The left hand presses against this panel, which closes an accordion's bass case, lets the bass notes out and comes off for repairs. It drops into an opening of 262 × 138 mm and rests on 12 mm bars at the ends and 6 mm ledges along the sides. From the centre, in mm along and across, 2.9 mm screws enter the bars at (±125, ±45) and the hand strap's 3 mm thumb screws at (−125, ±12). The strap is 40 mm wide and runs down the middle. A 13 mm air button stands through the panel at (−78, −48); it drifts 3 mm outward when pressed and stays behind when the panel is lifted off. Four 20 mm feet sit at (±108, ±42). The hand pushes with up to 80 N; 300 a year.

The panel is 4 mm plywood, routed and painted, with 0.4 mm of play all round so that it lifts out easily. Taken as a strip as wide as the 126 mm span between ledges, it sees 80 × 126 / 4 over 336 mm³, or 7.5 MPa. Plywood carries that comfortably.

The air button gets a slot of 15 × 18 mm. The extra 3 mm lies on the side towards which the button drifts, so about 1 mm stays free at both ends of its stroke. The slot also lets the panel lift off over the button.

Sound leaves through 14 holes of 8 mm, in two rows 34 and 50 mm to one side of the middle. There the strap does not cover them, and they miss the feet and the slot. Six 3.2 mm holes take the cover's screws and the strap's.

The part in CadQuery (millimetres):

```python
"""Bass cover."""

import cadquery as cq

HEIGHT, DEPTH = 280, 156
WALL = 9
PLY = 4
PLAY = 0.4  # on each side of a piece that drops into its place
CLEAR = 3.2
INSIDE_H, INSIDE_D = HEIGHT - 2 * WALL, DEPTH - 2 * WALL
BUTTON_HOLE = 15
AIR_Z = -78
AIR_REACH = 48
AIR_DRIFT = 3
BATTEN = 12
COVER_SCREW = 45
SOUND_HOLE, SOUND_PITCH, SOUND_COUNT, SOUND_Z, SOUND_ROWS = 8, 20, 7, 15, (-50, -34)
HAND_SCREW = 12


def row(count, pitch):
    return [(i - (count - 1) / 2) * pitch for i in range(count)]


BATTEN_Z = (INSIDE_H - BATTEN) / 2
COVER_SCREWS = [(z, y) for z in (BATTEN_Z, -BATTEN_Z) for y in (-COVER_SCREW, COVER_SCREW)]
COVER_SCREWS += [(-BATTEN_Z, y) for y in (-HAND_SCREW, HAND_SCREW)]
SOUND_HOLES = [(SOUND_Z + z, y) for y in SOUND_ROWS for z in row(SOUND_COUNT, SOUND_PITCH)]
AIR_SLOT = (AIR_Z, -AIR_REACH - AIR_DRIFT / 2, BUTTON_HOLE, BUTTON_HOLE + AIR_DRIFT, 7)  # place, size and radius: the cover lifts off over the button

air_slot = (
    cq.Workplane("XY")
    .center(*AIR_SLOT[:2])
    .rect(*AIR_SLOT[2:4])
    .extrude(-PLY)
    .edges("|Z")
    .fillet(AIR_SLOT[4])
)

cover = (
    cq.Workplane("XY")
    .rect(INSIDE_H - 2 * PLAY, INSIDE_D - 2 * PLAY)
    .extrude(-PLY)
    .cut(air_slot)
    .faces(">Z")
    .workplane(origin=(0, 0, 0))
    .pushPoints(COVER_SCREWS)
    .hole(CLEAR)
    .faces(">Z")
    .workplane(origin=(0, 0, 0))
    .pushPoints(SOUND_HOLES)
    .hole(SOUND_HOLE)
)

result = cover
```
